Two equal walls carry the three shafts of a toy vehicle's open gear train between them, so 60,000 are needed a year. Take a wall's lowest fixing pin as the origin. The shafts are 4.7 mm acetal cross axles at (0, 24), (-16, 24) and (-40, 24) mm, turning at 320, 192 and 64 rpm, dry. One wall also takes three pins of the motor at (±8, 24) and (0, 16). A second fixing pin stands at (-16, 0) for one wall and at (-8, 0) for the other. All pins are 4.95 mm across and grip in 4.9 mm holes with 6.2 x 0.8 mm counterbores; pitches of the mating mouldings may differ by 0.14 mm. Each wall has 8 mm of room along the shafts. If the drive is held at mid-stroke, the crank's shaft pulls one wall with 21 N along x.

Shafts turn in this wall without bushes, so I choose nylon, which wears better than ABS under acetal axles. It is moulded in two plain halves that part in its middle.

The shape follows the points it has to reach: a foot of three holes, a post 24 mm high, and a row of seven holes from x = -40 to 8. All of it is a beam 7.4 mm wide and 7.8 mm thick on the 8 mm grid, so one moulding serves as either wall.

The 21 N pull bends the post: 21 x 24 = 500 N mm at the lowest hole. The section there has about 46 mm³, which gives 11 MPa, low for nylon.

The pin at the origin locates the wall. The two other holes of the foot are slots, drawn out by 0.3 mm along x. A pin in one of them keeps the wall level without fighting the pitch error.

The part in CadQuery (millimetres):

```python
"""Angled beam. A wall of the gear train: a foot, a post, and a row of bearings. The origin is the post's lowest hole: its pin locates the wall, and one in a slot of the foot keeps it level."""

from math import radians, tan
import cadquery as cq

U = 8  # hole grid
THICK = 7.8  # an element along its holes
WIDE = 7.4  # a beam across its holes
HOLE = 4.89  # pin hole: its mean size, since it has draft
CBORE, CBORE_DEEP = 6.2, 0.8
HOLE_STRETCH = 0.3  # of a pin hole that is a slot: it takes up the 0.14 each way by which two mouldings' pitches differ
DRAFT = 0.6
GEAR_LEVEL = 3


def turned(*points):
    """A solid of revolution about z, from (r, z) corners."""
    return cq.Workplane("XZ").polyline(points).close().revolve(360, (0, 0, 0), (0, 1, 0))


def both_ways(*points):
    """The (r, z) corners of the upper half, and their mirror image."""
    return [*points, *[(r, -z) for r, z in reversed(points) if z]]


def pin_hole(long=THICK):
    """The kit's pin hole, narrowest where its two cores meet, with a counterbore at each end."""
    floor = long / 2 - CBORE_DEEP
    spread = floor / 2 * tan(radians(DRAFT))
    return turned(*both_ways((HOLE / 2 - spread, 0), (HOLE / 2 + spread, floor), (CBORE / 2, floor), (CBORE / 2 + 0.03, long / 2 + 1), (0, long / 2 + 1)))


def pin_slot():
    """A pin hole that is drawn out along x. It grips a pin only across, where the pin's barbs and springy halves lie."""
    floor = THICK / 2 - CBORE_DEEP
    across = HOLE - floor * tan(radians(DRAFT))
    slot = cq.Workplane("XY").slot2D(HOLE_STRETCH + across, across).extrude(floor, both=True, taper=-DRAFT)
    for way in (1, -1):
        slot = slot.union(turned((0, way * floor), (CBORE / 2, way * floor), (CBORE / 2 + 0.03, way * (THICK / 2 + 1)), (0, way * (THICK / 2 + 1))))
    return slot


def beam(*runs, slots=()):
    """A flat beam with a pin hole at each grid point of its straight runs ((column, row), (column, row)). Those at `slots` are drawn out along x."""
    holes = {(i, j) for (a, b), (c, d) in runs for i in range(a, c + 1) for j in range(b, d + 1)}
    outline = cq.Sketch()
    for (a, b), (c, d) in runs:
        outline = outline.push([((a + c) * U / 2, (b + d) * U / 2)]).slot((c - a + d - b) * U, WIDE, angle=0 if b == d else 90).reset()
    part = cq.Workplane("XY").placeSketch(outline.clean()).extrude(THICK / 2, both=True, taper=DRAFT)
    for hole, places in ((pin_hole(), sorted(holes - set(slots))), (pin_slot(), slots)):
        for i, j in places:
            part = part.cut(hole.translate((i * U, j * U, 0)))
    return part


result = beam(((-2, 0), (0, 0)), ((0, 0), (0, GEAR_LEVEL)), ((-5, GEAR_LEVEL), (1, GEAR_LEVEL)), slots=((-2, 0), (-1, 0)))
```
